- Closes the front end of a raised guideway on a granite measuring table and carries an emergency stop station.
- Datum: rail's centreline at the table's front edge, on its top; x right, y rearward, z up (mm).
- Table: front face y 0, right side x 8.
- Covers behind start at y 70: sides x −162 and 203, underside z −225, top z 220, shoulder bevelled from (203, 150) to (168, 220).
- Fixing posts: M4, ending at x −160.5 and 201.5, at y 40, z 30 and 125.
- Stop station: 64 × 76, on the left side at y −42, z −108, M4 screws 22 above and below; it gets struck by hand.
- Frame inside: a lug with its end at x −160.2, y −8 to 0, z −110 to −70, backs the left side beside the stop station.
- A band 196 wide, its top at z 192, ends round a bar at y 10.
- May stand 100 in front of the table. 300 a year.

The cap continues the covers' outline round the table's corner. One blank of 1.5 mm DC01 is laser-cut and folded into front, sloping top, bevel, two sides and floor, with bends of 1.5 mm inner radius. Corners that aren't bends stay open by a narrow gap, so nothing is welded.

It stands 80 mm in front of the table, enough for the 64 mm stop station on the left side. Down there that side hangs on its front bend alone; when the station is struck, the side's rear edge gives 0.3 mm and then bears on the frame's lug. The top falls from 220 mm at the seam to 183 mm at the front. A slot 190 mm wide runs from y −8 to the seam; the 196 mm band beneath is wider and, seen from above, covers it, except for about 7 mm at the front end. But the band lies 12 to 26 mm under the sheet, so it stops what falls in, not a finger.

The left side and the floor are cut back 2 mm from the granite, so the sheet never bears on it. The rear edge stops 1 mm before the next covers. Four M4 screws hold the cap, and it comes off forward.

The part in CadQuery (millimetres):

```python
"""Front cap."""

import math
import cadquery as cq

SIDES = (-1, 1)
SHEET = 1.5  # all covers; their cut edges are broken 0.2 to 0.5 on both sides, before bending
TABLE_W = 1300
TABLE_T = 225
GUIDE_X = 1292
HOUSING_IN, HOUSING_OUT, HOUSING_TOP, HOUSING_LOW = -162, 203, 220, -TABLE_T
SHOULDER_X, SHOULDER_Z, SLOT_HALF, SLOT_FRONT = 168, 150, 95, -8
HOUSING_FRONT = -80
SEAM_FRONT = 70
NOSE_Z = 183
TABLE_SIDE = TABLE_W - GUIDE_X
CLEAR = {4: 4.5}
STOP_BOX = (-42, -108)
HOUSING_POINTS = [(40, 30), (40, 125)]
STOP_BOX_SCREWS = [(STOP_BOX[0], STOP_BOX[1] + s * 22) for s in SIDES]


def panel_normal(points):
    return sum((a.cross(b) for a, b in zip(points, points[1:] + points[:1])), cq.Vector()).normalized()


def shared_edges(first, second):
    """The pairs of edge numbers along which two panels meet."""
    ends = lambda points, k: (points[k], points[(k + 1) % len(points)])
    return [(i, k) for i in range(len(first)) for k in range(len(second))
            if all(min((p - q).Length for q in ends(second, k)) < 1e-4 for p in ends(first, i))]


def set_back(points, setbacks):
    """A panel's corners after each edge has moved inward; edges in one line move together."""
    normal, count = panel_normal(points), len(points)
    inward = [normal.cross(points[(k + 1) % count] - points[k]).normalized() for k in range(count)]
    for k in [*range(count)] * 2:
        if inward[k - 1].dot(inward[k]) > 0.99999:
            setbacks[k - 1] = setbacks[k] = max(setbacks[k - 1], setbacks[k])
    corners = []
    for k, point in enumerate(points):
        a, b, c = setbacks[k - 1], setbacks[k], inward[k - 1].dot(inward[k])
        if c > 0.99999:
            corners.append(point + inward[k] * b)
        else:
            corners.append(point + (inward[k - 1] * (a - c * b) + inward[k] * (b - c * a)) * (1 / (1 - c * c)))
    return corners


def folded(t, inside, *panels):
    """Sheet of thickness t behind sharp-cornered panels. Each panel is bent, at an inner radius of t, from the earlier one
    with which it shares the longest edge; other shared edges are open corners. inside lies behind the first panel."""
    panels = [[cq.Vector(*p) for p in points] for points in panels]
    if panel_normal(panels[0]).dot(cq.Vector(*inside) - panels[0][0]) > 0:
        panels[0].reverse()
    setbacks, bends, solids = [[0] * len(points) for points in panels], [], []

    def meetings(child):
        found = [(other, i, k) for other in range(child) for i, k in shared_edges(panels[other], panels[child])]
        return sorted(found, key=lambda m: (panels[m[0]][m[1]] - (panels[m[0]] * 2)[m[1] + 1]).Length)

    for child in range(1, len(panels)):
        parent, i, k = meetings(child)[-1]
        if (panels[parent][i] - panels[child][k]).Length < 1e-4:
            panels[child].reverse()
        met = meetings(child)
        for meeting in met:
            other, i, k = meeting
            first, second = panel_normal(panels[other]), panel_normal(panels[child])
            edge = ((panels[other] * 2)[i + 1] - panels[other][i]).normalized()
            half = math.tan(first.getAngle(second) / 2)
            radius = 2 * t if first.cross(second).dot(edge) > 0 else -t
            bent = meeting == met[-1]
            setbacks[other][i] = setbacks[child][k] = abs(radius) * half if bent else t * half + 0.2
            if bent:
                bends.append((other, i, child, k, edge, radius))

    flats = [set_back(points, backs) for points, backs in zip(panels, setbacks)]
    for points in flats:
        outline = cq.Wire.makePolygon(points, close=True)
        solids.append(cq.Solid.extrudeLinear(outline, [], panel_normal(points) * -t))
    for parent, i, child, k, edge, radius in bends:
        first, second, corner = panel_normal(panels[parent]), panel_normal(panels[child]), flats[parent][i]
        start = max(0, ((flats[child] * 2)[k + 1] - corner).dot(edge))
        end = min(((flats[parent] * 2)[i + 1] - corner).dot(edge), (flats[child][k] - corner).dot(edge))
        centre, ways = corner + edge * start - first * radius, (first, (first + second).normalized(), second)
        face, back = ([centre + way * r for way in ways] for r in (radius, radius - t))
        section = cq.Wire.assembleEdges([
            cq.Edge.makeThreePointArc(*face),
            cq.Edge.makeLine(face[2], back[2]),
            cq.Edge.makeThreePointArc(*back[::-1]),
            cq.Edge.makeLine(back[0], face[0]),
        ])
        solids.append(cq.Solid.extrudeLinear(section, [], edge * (end - start)))
    return cq.Workplane(obj=solids[0].fuse(*solids[1:]).clean())


def housing_cap(end, seam, nose, left, floor, slot=()):
    """A box cap from end to seam, whose top falls to nose; its floor reaches to the table."""
    bevel = HOUSING_OUT - (HOUSING_OUT - SHOULDER_X) * (nose - SHOULDER_Z) / (HOUSING_TOP - SHOULDER_Z)
    return folded(
        SHEET, (0, seam, 0),
        [(x, end, z) for x, z in ((HOUSING_IN, HOUSING_LOW), (HOUSING_OUT, HOUSING_LOW), (HOUSING_OUT, SHOULDER_Z), (bevel, nose), (HOUSING_IN, nose))],
        [(HOUSING_IN, end, nose), (bevel, end, nose), (SHOULDER_X, seam, HOUSING_TOP), *slot, (HOUSING_IN, seam, HOUSING_TOP)],
        [(HOUSING_IN, y, z) for y, z in ((end, nose), (end, HOUSING_LOW), *left, (seam, HOUSING_TOP))],
        [(HOUSING_OUT, y, z) for y, z in ((end, HOUSING_LOW), (end, SHOULDER_Z), (seam, SHOULDER_Z), (seam, HOUSING_LOW))],
        [(HOUSING_OUT, end, SHOULDER_Z), (HOUSING_OUT, seam, SHOULDER_Z), (SHOULDER_X, seam, HOUSING_TOP), (bevel, end, nose)],
        [(x, y, HOUSING_LOW) for x, y in ((HOUSING_IN, end), (HOUSING_OUT, end), (HOUSING_OUT, seam), *floor)],
    )


def clearance(x, points, depth):
    """M4 clearance holes through a side wall, from x over depth."""
    return cq.Workplane("YZ", origin=(x, 0, 0)).pushPoints(points).circle(CLEAR[4] / 2).extrude(depth)


seam = SEAM_FRONT - 1
low = NOSE_Z + (HOUSING_TOP - NOSE_Z) * (SLOT_FRONT - HOUSING_FRONT) / (seam - HOUSING_FRONT)
slot = [(SLOT_HALF, seam, HOUSING_TOP), (SLOT_HALF, SLOT_FRONT, low), (-SLOT_HALF, SLOT_FRONT, low), (-SLOT_HALF, seam, HOUSING_TOP)]
cap = housing_cap(
    HOUSING_FRONT, seam, NOSE_Z,
    [(-2, HOUSING_LOW), (-2, 2), (seam, 2)],
    [(TABLE_SIDE + 2, seam), (TABLE_SIDE + 2, -2), (HOUSING_IN, -2)],
    slot,
)
cap = cap.cut(clearance(HOUSING_IN, HOUSING_POINTS + STOP_BOX_SCREWS, SHEET))
cap = cap.cut(clearance(HOUSING_OUT, HOUSING_POINTS, -SHEET))

result = cap
```
